This part covers the left drive wheel of a 3.2 kg floor robot and carries its swinging arm. We need 60,000 a year. Axes in mm: x outward from the robot's middle, y rearward from the axle, z up from the floor.

- Chassis well: x 104.3 to 144.5, y -76.6 to 37, rim at z 28. Bosses 5.8 across, tops at z 28, 2.3 pilots: (116, -84), (152.5, 2), (132, 44.5).
- Arm: pivots on a 3.97 pin at y -70, z 34; its boss spans x 104.7 to 144.1. Its case, 22.5 in radius about the axle, must stop here when up, under 63 N.
- Wheel: 68 across, x 106 to 124, axle at z 34.
- Motor: 24.4 across, passes inboard at y -50, z 36.
- Spring: 7.5 across, 24 N, at x 137.5, z 62.5; its rear hook needs a 3 x 16 pin at y 17.5. It is fitted last, from above.
- Lift switch: top face z 58.2, 2.35 holes at x 110 and 119.6, y -43.
- Deck at z 73.

The arm's stop, the spring's pin and the switch all sit above the axle, so the part is a hood in moulded ABS with 2 mm walls. Its roof is at 71.5 mm, which leaves 1.5 mm over the tyre and 1.5 mm under the deck.

The side walls carry the pivot pin in 4.07 mm bores, with 0.3 mm beside the arm's boss at each end. A rib under the roof stops the arm at z 56.5. Its tip is about 15.5 mm², and the round case meets it at the front edge, so 63 N gives 4.1 MPa in compression and 12 MPa in bending. A bare roof would be too weak to bear it, because the spring's slot leaves its edge free: 63 N at 26.7 mm from the inner wall makes 1680 N mm, which over some 55 mm of 2 mm roof gives about 46 MPa, and ABS yields at about 40 MPa. So the spring's 2.6 mm rib runs on forward to the front wall, down to z 62, with the stop under it at x 130.1 to 132.7. The arm pushes 77 mm from the front wall and some 30 mm from the rib's rear end, so 63 N makes 1360 N mm, and the rib with 15 mm of the roof bends at about 25 MPa. It passes 2.4 mm over the arm's peg for the lift switch.

The spring's pin would bend a single wall, so it also passes through a 2.6 mm rib, and the spring pulls between the two. A slot of 8.6 x 90 mm in the roof lets the spring in last.

The inner wall is notched from y -64.5 to -35.5, 2.2 mm clear of the motor when the arm is up. Two posts hang from the roof for the switch, one with a peg and one with a screw pilot.

Three ears take the screws. Two have cups that drop over the bosses, one round and one oblong, so their spacing may vary.

The part in build123d (millimetres):

```python
"""Left wheel carrier."""

from math import acos, atan2, cos, degrees, dist, radians, sin, tan
from build123d import *

HANDS = (1, -1)
DRAFT = 0.6
CLEAR = 3.2
BOSS_D = 6
SMALL_PILOT = 1.75
SMALL_BOSS_D = 4.4
SHORT_PIN = (3, 16)
CHAMFER, CUP_DEPTH, CUP_PLAY = 0.4, 1.6, 0.2  # at the mouths of bores; of the cups that locate one moulding on the bosses of another
SEAT_Z = 28
SWITCH_T = 6.4
SWITCH_PITCH = 9.5
SWITCH_HOLE = 2.35
SWITCH_HINGE = (-6, 6.8)
LEVER_L, LEVER_R, LEVER_SLOPE, LIFT_PRESS = 13, 1, 32, 3  # the detector switch closes after 1.2 of its 6.9 travel; a dropped wheel presses it 3
WHEEL_SPRING = (0.9, 7.5, 41, 49, 78)
WHEEL_STAGES = ((0.5, 12, 44), (0.6, 12, 48), (0.8, 12, 48))
WHEEL_D = 68
AXLE_Z = WHEEL_D / 2
CASE_X = 125
CASE_DEPTH = 14
ARM_DROP = 21.8
PIVOT, PIVOT_PIN, WHEEL_MOTOR_AT, SECOND_GEAR_ANGLE = (-70, 0), (3.97, 46.6), (-50, 2), 165.5
PEG = (-65, 23.5)
PEG_R = 2
SPRING_EYE = (-62, 28.5)
HORN_T = 3
CARRIER_X, CARRIER_Y, CARRIER_TOP, CARRIER_WALL = (104.3, 144.5), (-76.6, 37), 71.5, 2
CARRIER_EARS, EAR_T, MOTOR_NOTCH, NOTCH_TOP = [(116, -84), (152.5, 2), (132, 44.5)], 2.5, (-64.5, -35.5), 57
LIFT_SWITCH_X, SPRING_SLOT = 114.8, (8.6, -70, 20)  # the spring is hooked on last, through a slot in the roof


def polar(r, angle, about=(0, 0)):
    return about[0] + r * cos(radians(angle)), about[1] + r * sin(radians(angle))


def heading(a, b):
    return degrees(atan2(b[1] - a[1], b[0] - a[0]))


def swung(point, about, angle):
    return polar(dist(point, about), heading(about, point) + angle, about)


def centres(stage):
    return stage[0] * (stage[1] + stage[2]) / 2


def ratio(stage):
    return stage[2] / stage[1]


def gear_train(stages, motor, last_angle, side):
    """Places and turns of the four shafts, from the motor to the output, which stands at the origin with a tooth along x."""
    second = polar(centres(stages[2]), last_angle)
    a, b, span = centres(stages[1]), centres(stages[0]), dist(second, motor)
    first = polar(a, heading(second, motor) + side * degrees(acos((a * a + span * span - b * b) / (2 * a * span))), second)
    places, turns = [motor, first, second, (0, 0)], [0]
    for k in (2, 1, 0):
        way = heading(places[k + 1], places[k])
        turns = [way + 180 + 180 / stages[k][1] + (way - turns[0]) * ratio(stages[k])] + turns
    return places, turns


WHEEL_SHAFTS, WHEEL_TURNS = gear_train(WHEEL_STAGES, WHEEL_MOTOR_AT, SECOND_GEAR_ANGLE, 1)
CASE_CIRCLES = [(0, 0, 22.6), (*WHEEL_SHAFTS[2], 17.6), (*WHEEL_MOTOR_AT, 14.4), (*PIVOT, 5), (*WHEEL_SHAFTS[1], 14.2)]
PEG_DROPPED = swung(PEG, PIVOT, -ARM_DROP)
LEVER_TIP = polar(LEVER_L, LEVER_SLOPE, SWITCH_HINGE)
LIFT_SWITCH = (LIFT_SWITCH_X, PEG_DROPPED[0] + PEG_R + LEVER_TIP[1] + LEVER_R - LIFT_PRESS, AXLE_Z + PEG_DROPPED[1] + 1)
LIFT_SWITCHES = [((hand * LIFT_SWITCH[0], *LIFT_SWITCH[1:]), 270, hand) for hand in HANDS]
WHEEL_SPRING_X = CASE_X + CASE_DEPTH - HORN_T / 2
SPRING_PIN_AT, SPRING_PIN_X = (SPRING_EYE[0] + WHEEL_SPRING[4] + SHORT_PIN[0] / 2, AXLE_Z + SPRING_EYE[1]), CARRIER_X[1] + 1.6 - SHORT_PIN[1]


def outline(*points):
    with BuildSketch() as sketch:
        with BuildLine():
            Polyline(*points, close=True)
        make_face()
    face = sketch.face()
    return face if face.normal_at().Z > 0 else -face


def rectangle(x0, x1, y0, y1, radius=0):
    with BuildSketch() as sketch:
        with Locations(((x0 + x1) / 2, (y0 + y1) / 2)):
            RectangleRounded(abs(x1 - x0), abs(y1 - y0), radius) if radius else Rectangle(abs(x1 - x0), abs(y1 - y0))
    return sketch.face()


def slot(length, width, at=(0, 0), turn=0):
    with BuildSketch() as sketch:
        with Locations(at):
            SlotOverall(length, width, rotation=turn)
    return sketch.face()


def hull(*circles, grow=0):
    """The outline that a band takes round circles (x, y, r), given counterclockwise."""
    circles = [((x, y), r + grow) for x, y, r in circles]
    pairs = list(zip(circles, circles[1:] + circles[:1]))
    normals = [heading(a, b) - degrees(acos((ra - rb) / dist(a, b))) for (a, ra), (b, rb) in pairs]
    with BuildSketch() as sketch:
        with BuildLine():
            for k, ((a, ra), (b, rb)) in enumerate(pairs):
                start, end = normals[k - 1], normals[k]
                ThreePointArc(polar(ra, start, a), polar(ra, start + (end - start) % 360 / 2, a), polar(ra, end, a))
                Line(polar(ra, end, a), polar(rb, end, b))
        make_face()
    return sketch.face()


def prism(face, z0, z1):
    return Solid.extrude(face.moved(Pos(0, 0, z0)), (0, 0, z1 - z0))


def tapered(face, z0, z1, angle=DRAFT):
    """An extrusion with draft: the outline stands at z0 and narrows toward z1."""
    body = prism(face, z0, z1)
    sides = [f for f in body.faces() if abs(f.normal_at().Z) < 0.5]
    return body.draft(sides, Plane((0, 0, z0), z_dir=(0, 0, z1 - z0)), angle)


def rib(x0, x1, y0, y1, z0, z1, radius=0):
    return tapered(rectangle(x0, x1, y0, y1, radius), z0, z1)


def rod(at, d, z0, z1):
    return Solid.make_cylinder(d / 2, abs(z1 - z0), Plane((*at, min(z0, z1))))


def post(at, d, z0, z1, angle=DRAFT):
    """A boss or core pin, d across at z0, narrowing toward z1."""
    return Solid.make_cone(d / 2, d / 2 - abs(z1 - z0) * tan(radians(angle)), abs(z1 - z0), Plane((*at, z0), z_dir=(0, 0, z1 - z0)))


def cup_room(at, d, floor, inward, toward=None):
    """The hollow of a cup that takes a boss; one that points toward its fellow is oblong."""
    face = slot(d + CUP_PLAY + 0.8, d + CUP_PLAY, at, heading(at, toward)) if toward else Face(Wire.make_circle((d + CUP_PLAY) / 2)).moved(Pos(*at))
    mouth = floor - inward * CUP_DEPTH
    return prism(face, floor, mouth) + tapered(face, mouth + inward * CHAMFER, mouth, -45)


def along_x(solid):
    """Lays a feature drawn along z along +x; its outline then reads (y, z)."""
    return solid.moved(Plane.YZ.location)


def cut(*solids):
    add(solids, mode=Mode.SUBTRACT)


def wheel_well(hand, grow=0):
    (x0, x1), (y0, y1) = CARRIER_X, CARRIER_Y
    return rectangle(hand * (x0 - grow), hand * (x1 + grow), y0 - grow, y1 + grow, 1.5 + grow)


def switch_place(at, way, tip):
    """A switch lies level; its lever faces along way, with the tip toward +x (1) or -x (-1)."""
    return Plane((*at[:2], at[2] + tip * SWITCH_T / 2), x_dir=(*polar(tip, way + 90), 0), z_dir=(0, 0, -tip)).location


def on_switch(switch, x, y):
    return tuple((switch_place(*switch) * Pos(x, y, SWITCH_T / 2)).position)


def switch_pegs(switch):
    """The places of a switch's peg and of its screw."""
    return [on_switch(switch, way * SWITCH_PITCH / 2, 0)[:2] for way in HANDS]


def carrier_shell(inset):
    """The carrier's hood, solid, at a depth under its outside."""
    y0, y1 = CARRIER_Y
    side = outline((y0 - 9, 0), (y1 + 9, 0), (y1 + 9, 41.5 - 1.4 * inset), (21 - 0.4 * inset, CARRIER_TOP - inset), (y0 + 4 + 0.4 * inset, CARRIER_TOP - inset), (y0 - 9, 56 - 1.4 * inset))
    return tapered(wheel_well(1, CARRIER_WALL - inset), SEAT_Z, CARRIER_TOP) & along_x(prism(side, 90, 160))


def pivot_bore(x0, x1):
    return along_x(rod((PIVOT[0], AXLE_Z + PIVOT[1]), PIVOT_PIN[0] + 0.1, x0, x1))


def spring_bore():
    return along_x(rod(SPRING_PIN_AT, SHORT_PIN[0] - 0.03, SPRING_PIN_X - 1, 180))


(x0, x1), (y0, y1) = CARRIER_X, CARRIER_Y
roof, (pin_y, pin_z) = CARRIER_TOP - CARRIER_WALL, SPRING_PIN_AT
cups = CARRIER_EARS[0], CARRIER_EARS[2]
with BuildPart() as carrier:
    add(carrier_shell(0))
    for x, y in CARRIER_EARS:
        root = (min(max(x, x0), x1 - 4), min(max(y, y0 + 4), y1 - 4))
        add(prism(hull((x, y, 4.7), (*root, 6.5)), SEAT_Z, SEAT_Z + EAR_T))
    add([rod(at, 9.2, SEAT_Z - CUP_DEPTH, SEAT_Z) for at in cups])
    cut(cup_room(cups[0], BOSS_D - 0.15, SEAT_Z, 1), cup_room(cups[1], BOSS_D - 0.15, SEAT_Z, 1, cups[0]))
    cut(carrier_shell(CARRIER_WALL))
    cut(along_x(prism(outline((MOTOR_NOTCH[0], SEAT_Z), (MOTOR_NOTCH[1], SEAT_Z), (MOTOR_NOTCH[1] - 0.5, NOTCH_TOP), (MOTOR_NOTCH[0] + 10, NOTCH_TOP), (MOTOR_NOTCH[0] + 0.3, 45)), 100, 106)))
    add(rib(SPRING_PIN_X, SPRING_PIN_X + 2.6, 0, 7, roof + 1, AXLE_Z + CASE_CIRCLES[0][2] - 0.05))  # the arm stops here
    add(rib(SPRING_PIN_X, SPRING_PIN_X + 2.6, y0, pin_y, roof + 1, AXLE_Z + PEG[1] + PEG_R + 2.5) & carrier_shell(1))  # stiffens the roof over the stop, and clears the arm's peg
    add(rib(SPRING_PIN_X, SPRING_PIN_X + 2.6, pin_y - 4.5, y1, roof + 1, pin_z - 4.5) & carrier_shell(1))  # with the wall, it carries the pin for the spring's hook
    cut(prism(rectangle(WHEEL_SPRING_X - SPRING_SLOT[0] / 2, WHEEL_SPRING_X + SPRING_SLOT[0] / 2, *SPRING_SLOT[1:], 2), roof, CARRIER_TOP))
    pegs = switch_pegs(LIFT_SWITCHES[0])
    face = LIFT_SWITCH[2] + SWITCH_T / 2
    add([post(pegs[0], 3.6, roof + 1, face), post(pegs[1], SMALL_BOSS_D + 0.3, roof + 1, face), post(pegs[0], SWITCH_HOLE - 0.1, face, face - 3)])
    cut(post(pegs[1], SMALL_PILOT, face, roof - 2))
    cut(pivot_bore(90, 160), spring_bore(), *[rod(at, CLEAR, SEAT_Z, SEAT_Z + EAR_T) for at in CARRIER_EARS])

result = carrier.part
```
